Please design the lower plate that ties together the two sides of a small wheeled toy and closes the bay under its gearmotor. X is measured forward from the axle, Y from the centre line.

The sides are 3 mm thick, with inner faces at y = ±18, and start at x = 36. Each has two slots, 11.7 mm long and 3.2 mm high, centred at x = 48.25 and 65.75. Tyres turn outside y = ±16 up to x = 32.5. Two upright 3 mm plates that hold the gearbox stand with inner faces at y = ±9.4; each has a 13 mm long tab, centred at x = 20, that must locate in this plate from the side.

When someone leans on the toy, the gearbox tips and its front end, at x = 37.5, presses down here, with a force that tests must still show. From x = 75 forward the underside must stay open for changing cells. Indoor use, glued with white glue, 300 a year. Only the upright plates stay dry, so that the gearmotor can be changed.

Slots 3.2 mm high suit 3 mm board, so this is a flat laser-cut MDF plate.

It has two widths. Between the sides it fills the full 36 mm and carries two pairs of 11.5 mm tabs with small lead-ins. Behind x = 36 it narrows to 24.8 mm, which clears each tyre by 3.6 mm. The gearbox's front end presses at x = 37.5, and the rear tabs begin at 42.5, so that load has only a short way to go into the sides.

Two open notches, 13.2 mm long, take the upright plates from the side and fix them fore and aft. The plate runs back to x = 4, leaving 9.4 mm of board behind the notches. It stops at x = 74, just short of the space for the cells. The tabs stand 6.5 mm out of the sides. Their tips, which hands meet, have only the 0.5 mm lead-ins; the plate's front corners are rounded to 2 mm and its rear corners to 4 mm.

The model, in FreeCAD:

```python
"""Belly plate."""

import FreeCAD as App
import Part
from FreeCAD import Vector

sheet = 3
slot_play = 0.2  # in the notches; takes up the scatter of board and laser
lead_in = 0.5  # on tab tips
tab = 11.5
tab_pitch = 17.5
tab_proud = 6.5  # the tabs stand out of the sides
case_w = 18.8
bolt_x = 20
side_y = 18  # inner faces of the sides
side_rear = 36  # clear of the tyres
belly_x = 57
belly_tabs = [belly_x - tab_pitch / 2, belly_x + tab_pitch / 2]
boom_y = case_w / 2 + sheet
edge_r = 2  # on the front corners and where the plate narrows; twice this on the rear corners
belly_ends = (4, 74)
plate_tab = 13


def corner(plate, x, y):
    middle = Vector(x, y, sheet / 2)
    return [e for e in plate.Edges if e.CenterOfMass.distanceToPoint(middle) < 1e-3][0]


def both_sides(half):
    """The corners of an outline that is symmetric about X."""
    return half + [(x, -y) for x, y in reversed(half) if y]


def cut_out(points):
    """A piece of sheet with the given corners."""
    outline = Part.makePolygon([Vector(x, y, 0) for x, y in points + points[:1]])
    return Part.Face(outline).extrude(Vector(0, 0, sheet))


def tab_bar(x, width, reach):
    """A pair of tabs, out to reach on either side of X, with lead-ins."""
    return cut_out(both_sides([
        (x + width / 2, reach - lead_in),
        (x + width / 2 - lead_in, reach),
        (x - width / 2 + lead_in, reach),
        (x - width / 2, reach - lead_in),
    ]))


def motor_plate_notches():
    length = plate_tab + slot_play
    width = 2 * sheet + slot_play
    return [
        Part.makeBox(length, width, sheet, Vector(bolt_x - length / 2, y - width / 2, 0))
        for y in (-boom_y, boom_y)
    ]


rear, front = belly_ends
half = [(front, side_y), (side_rear, side_y), (side_rear, boom_y), (rear, boom_y)]
belly = cut_out(both_sides(half))
for (x, y), r in zip([half[0], *half[2:]], (edge_r, edge_r, 2 * edge_r)):
    belly = belly.makeFillet(r, [corner(belly, x, y), corner(belly, x, -y)])
belly = belly.multiFuse([tab_bar(x, tab, side_y + sheet + tab_proud) for x in belly_tabs])
belly = belly.cut(motor_plate_notches())

result = belly.removeSplitter()
Part.show(result)
```
